A wheeled kitchen cabinet has a welded frame of 304 stainless steel. This member runs from front to back along the top of one side and carries the edge of the removable deck.

- Measured from its front end, it stands on three posts 25 mm square, centred at 12.5, 493.5 and 713.5 mm.
- Cross members 25 mm square meet its inner face at 12.5 and 786 mm. A flat side wall lies against its outer face.
- The rear housing's wall begins at 798.5 mm.
- A sealing strip 10 mm wide needs a flat, unbroken top.
- The deck with all it carries weighs about 45 kg. Its two lift towers stand near one side, so with their arms raised about two thirds rests along that side; count it twice for bumps when rolling, so 590 N spread over the length.
- Steam, salt and sauces reach it.
- 800 a year.

The neighbours settle most of this piece: flush joints with 25 mm posts call for a 25 mm square section, and the rear wall ends it at 798.5 mm. That leaves the wall thickness.

I take 304 tube with a 1.5 mm wall. It welds to the frame without a change of metal and resists salt. Over the longest span, 481 mm between post centres, the load of 0.74 N/mm gives 0.74 × 481² / 8 = 21 N m. The section modulus is about 1,000 mm³, so the stress is 21 MPa, far below the yield of 304.

It is sawn square at both ends and has no holes, so the top stays whole for the seal and the same piece serves left and right. The outer corners have a 2 mm radius, which leaves a 21 mm flat for the 10 mm strip.

The model, in CadQuery:

```python
"""Side rail. It stands along z here, with its front end at z = 0."""

import cadquery as cq

SHEET = 1.5
TUBE, TUBE_WALL, TUBE_R = 25, 1.5, 2  # frame
FRONT_Y = 20
DEEP = 820
SIDE_RAIL_L = DEEP - SHEET - FRONT_Y


def box_section(w, h, length):
    outer = cq.Workplane("XY").rect(w, h).extrude(length).edges("|Z").fillet(TUBE_R)
    inner = (
        cq.Workplane("XY")
        .rect(w - 2 * TUBE_WALL, h - 2 * TUBE_WALL)
        .extrude(length)
        .edges("|Z")
        .fillet(TUBE_R - TUBE_WALL)
    )
    return outer.cut(inner)


# The deck rests on it
rail = box_section(TUBE, TUBE, SIDE_RAIL_L)

result = rail
```
